Where a 6.5 mm cable enters a motor's connection box, a rubber ring must be squeezed onto it by a nut that can be turned by hand and finished with a spanner. The box's threaded stub has a collar 12.8 mm across. Taking that collar as datum, the M11 × 1 thread runs from 1.5 to 5 mm and the stub ends there. The ring sits on that end: 9.9 mm across and 4 mm long, with a nose 8.1 mm across and 1.2 mm long. It seals when pressed to 3.4 mm, and over-tightening must not crush it further. The cable's axis lies 7.7 mm above a flat surface. The place is splashed and warm, up to about 100 °C. The yearly number is 40,000.

The nut itself limits the squeeze. Its bore is 8.4 mm deep and its open end stops on the collar. That leaves 8.4 − 5 = 3.4 mm for the ring, however hard it is turned.

The outside is 14 mm, which clears the surface below by 0.7 mm. Forty small ribs give a grip for fingers, and a hexagon 12 mm across flats takes the spanner. The mouth is 8.2 mm, so the ring's nose fills it round the cable.

It is moulded in PA6-GF30 with a plain bore and then tapped, which avoids an unscrewing core in the mould. The first 1.4 mm is opened to 11.2 mm, so the nut passes over the end of the stub's thread and starts straight.

CAD program (CadQuery, mm):

```python
"""Gland nut."""

from math import cos, radians, sin, tan
import cadquery as cq

MOULD_DRAFT = 0.75
GLAND_THREAD = 11
GLAND_PITCH = 1
NUT_D, NUT_L, NUT_GRIP_L, NUT_FLATS, NUT_HEX_L, NUT_NOSE_D, NUT_MOUTH_D = 14, 10, 6.4, 12, 2.8, 11, 8.2
NUT_RIBS, NUT_RIB_H, NUT_BAND_D, NUT_BAND_L, NUT_CHAMFER = 40, 0.25, 13.3, 1, 0.6
NUT_BORE_L, NUT_THREAD_L = 8.4, 6.2
NUT_ENTRY_D, NUT_ENTRY_L = 11.2, 1.4  # a plain entry, which passes over the end of the thread


def polar(radius, angle):
    return radius * cos(radians(angle)), radius * sin(radians(angle))


def turned(points):
    """An outline of (diameter, z) points, revolved about z."""
    outline = cq.Workplane("XZ").polyline([(d / 2, z) for d, z in points]).close()
    return outline.revolve(360, (0, 0), (0, 1))


def drafted_pin(d, z0, z1, draft=MOULD_DRAFT):
    """A core pin of diameter d at z0 that narrows toward z1."""
    return turned([(0, z0), (d, z0), (d - 2 * abs(z1 - z0) * tan(radians(draft)), z1), (0, z1)])


def gland_nut_moulding():
    """z = 0 is the open end. The bore is moulded at the tap's core size."""
    ribs = [polar(NUT_D / 2 - NUT_RIB_H * (k % 2), k * 180 / NUT_RIBS) for k in range(2 * NUT_RIBS)]
    grip = cq.Workplane("XY").polyline(ribs).close().extrude(NUT_GRIP_L - NUT_BAND_L, taper=MOULD_DRAFT)
    band = drafted_pin(NUT_BAND_D, NUT_GRIP_L - NUT_BAND_L, NUT_GRIP_L)
    top, corners = NUT_GRIP_L + NUT_HEX_L, NUT_BAND_D - 0.1
    hexagon = (
        cq.Workplane("XY", origin=(0, 0, NUT_GRIP_L))
        .polyline([polar(NUT_FLATS / 2 / cos(radians(30)), k * 60) for k in range(6)])
        .close()
        .extrude(NUT_HEX_L, taper=MOULD_DRAFT)
        .intersect(turned([(0, NUT_GRIP_L), (corners, NUT_GRIP_L), (corners - 0.1, top - NUT_CHAMFER), (NUT_FLATS - 0.4, top), (0, top)]))
    )
    nose = turned([(0, top), (NUT_NOSE_D, top), (NUT_NOSE_D - 2 * NUT_CHAMFER, NUT_L), (0, NUT_L)])
    return (
        grip.union(band)
        .union(hexagon)
        .union(nose)
        .cut(drafted_pin(GLAND_THREAD - GLAND_PITCH + 0.1, 0, NUT_BORE_L))
        .cut(drafted_pin(NUT_ENTRY_D, 0, NUT_ENTRY_L))
        .cut(cq.Workplane("XY").circle(NUT_MOUTH_D / 2).extrude(NUT_L))
    )


result = gland_nut_moulding().cut(cq.Workplane("XY").circle(GLAND_THREAD / 2).extrude(NUT_THREAD_L))
```
